A 90 kg counterweight, a steel bar 160 mm square, runs up and down inside a robot's column at 0.8 m/s, and one of these guides sits on each end. The column is raw welded tube with a 234 mm square bore and 8 mm inner corners; its walls may stand up to 3 mm further in. A weld seam and a few screw tips run down the middle of the sides. On the front wall the tips of the rail screws also stand 1 mm into the bore, in two rows 93 mm either side of the middle. The bar's axis lies 12 mm in front of the bore's centre. Each end has four M8 threads at ±60 mm sideways and ±25 mm front to back, and the upper end an M12 chain bolt with its nut on the axis. When the column turns, the bar pushes sideways with up to 30 N. It must not rattle or need grease. 120 a year.

A rigid guide would either jam in a narrow tube or rattle in a wide one. So the body stays 4 mm clear of the nominal bore on each side, and spring fingers take up that room.

Acetal slides dry on raw steel and bends without cracking. Each side has two fingers, 55 mm long and 5 mm thick, splayed by 3.8 degrees, with a rounded pad 3.5 mm high on each tip. At 15 mm wide a finger, pressed at its pad 52 mm from the root, gives by 3 × 2,800 × 156 / 52³ = 9.3 N a millimetre. Two fingers on each of two shoes therefore meet the 30 N within about 0.8 mm. An 8 mm slit behind each finger leaves it room to bend.

The pads keep the bar from rattling. Without them the tips would run 0.5 mm off a nominal wall. A wall may stand 3 mm out as well as in, so the bar would be loose by 1 mm across a nominal tube and by up to 7 mm across a wide one. The pads put the tips 3 mm outside the nominal bore, so that they still touch in the widest tube, whose walls bow out less there than in the middle. More splay would not do instead: in the narrowest tube the fingers would lie flat on the wall, bear near their roots and press several times as hard. With the pads only the tips bear; in the narrowest tube they give by 6 mm, at 56 N a finger and 47 MPa; acetal yields at about 65. The sixteen fingers then drag by some 120 N in a nominal tube and 240 N in the narrowest, which the lift drive must carry, and a strap must hold them in while the bar is lowered into the column.

A hollow in the middle of every side passes the seam and screw tips there. The fingers end 80 mm from the middle, short of the rail screws. The body passes those by 3 mm in a nominal tube, and by about 1 mm in the narrowest, whose walls bow in less near the corners. The outline is shifted by 12 mm to suit the bar's axis, and a 44 mm hole clears the chain bolt. The 12.2 mm screw holes take steel sleeves, so that the screws do not squeeze the plastic.

At 120 a year a mould would not pay; the shoe is milled from 15 mm plate.

CAD program (build123d, mm):

```python
"""Weight shoe. Two spring fingers on each side run on the column's raw bore with the pads on their tips, and give by 9.3 N a mm. They are drawn free, 3 mm outside the nominal bore."""

from math import pi, sin
from build123d import *

def grid(x, y, cx=0, cy=0):
    """The four corners at plus and minus x and y about a centre."""
    return [(cx + i * x, cy + j * y) for i in (-1, 1) for j in (-1, 1)]


COLUMN_W = 250
COLUMN_WALL = 8
COLUMN_Y = -40
WORM_Y = -116
CHAIN_PITCH = 19.05
SPROCKET_TEETH = 21
SPROCKET_R = CHAIN_PITCH / 2 / sin(pi / SPROCKET_TEETH)
CHAIN_BACK = WORM_Y + round(SPROCKET_R)
WEIGHT_SCREWS = grid(60, 25)
SHOE_T, SHOE_PLAY, SHOE_LEAD_IN = 15, 4, 1.5  # the play clears the narrowest tube of EN 10219
FINGER_L, FINGER_T, FINGER_SLIT, FINGER_ROOT, FINGER_ANGLE = 55, 5, 8, 25, 3.8  # the tip runs between the rows of screws
PAD_L, PAD_H, PAD_R = 4, 3.5, 2.5  # on each finger's tip, so that it touches in the widest tube too
SHOE_SLEEVE = (8.4, 12, SHOE_T)


def cut_circles(points, diameter):
    with Locations(*points):
        Circle(diameter / 2, mode=Mode.SUBTRACT)


def bores(places, diameter, depth):
    """Flat-bottomed holes that go in against each place's z."""
    with Locations(*places):
        Cylinder(diameter / 2, depth, align=(Align.CENTER, Align.CENTER, Align.MAX), mode=Mode.SUBTRACT)


def on_top(points, z):
    return [Pos(x, y, z) for x, y in points]


edge, slit = COLUMN_W / 2 - COLUMN_WALL - SHOE_PLAY, -FINGER_T - FINGER_SLIT / 2
with BuildSketch() as side:
    Rectangle(edge, edge, align=(Align.MIN, Align.MIN))
    fillet(side.vertices().sort_by_distance((edge, edge))[0], 16)
    with Locations(Pos(FINGER_ROOT, edge) * Rot(0, 0, FINGER_ANGLE)):
        Polygon((0, -FINGER_T), (FINGER_L, -FINGER_T), (FINGER_L, PAD_H), (FINGER_L - PAD_L, PAD_H), (FINGER_L - PAD_L - PAD_H, 0), (0, 0), align=None)
        corner = (FINGER_L + FINGER_SLIT / 2, slit)
        SlotCenterPoint((corner[0] / 2 + FINGER_SLIT / 4, slit), corner, FINGER_SLIT, mode=Mode.SUBTRACT)
        SlotCenterPoint((corner[0], 0), corner, FINGER_SLIT, mode=Mode.SUBTRACT)
    fillet(side.vertices().sort_by(Axis.Y)[-3:], PAD_R)  # the pad's two corners and its foot
    cut_circles([(0, edge + 15)], 40)  # clear of the tube's seam and the stop blocks' screws
    split(bisect_by=Plane((0, 0, 0), z_dir=(-1, 1, 0)))
    mirror(about=Plane.YZ)
with BuildPart() as p:
    with BuildSketch():
        with Locations((0, COLUMN_Y - CHAIN_BACK)), PolarLocations(0, 4):
            add(side.sketch)
    extrude(amount=SHOE_T)
    chamfer(p.edges().group_by(Axis.Z)[-1], SHOE_LEAD_IN)
    bores([Pos(0, 0, SHOE_T)], 44, SHOE_T)
    bores(on_top(WEIGHT_SCREWS, SHOE_T), SHOE_SLEEVE[1] + 0.2, SHOE_T)

result = p.part
```
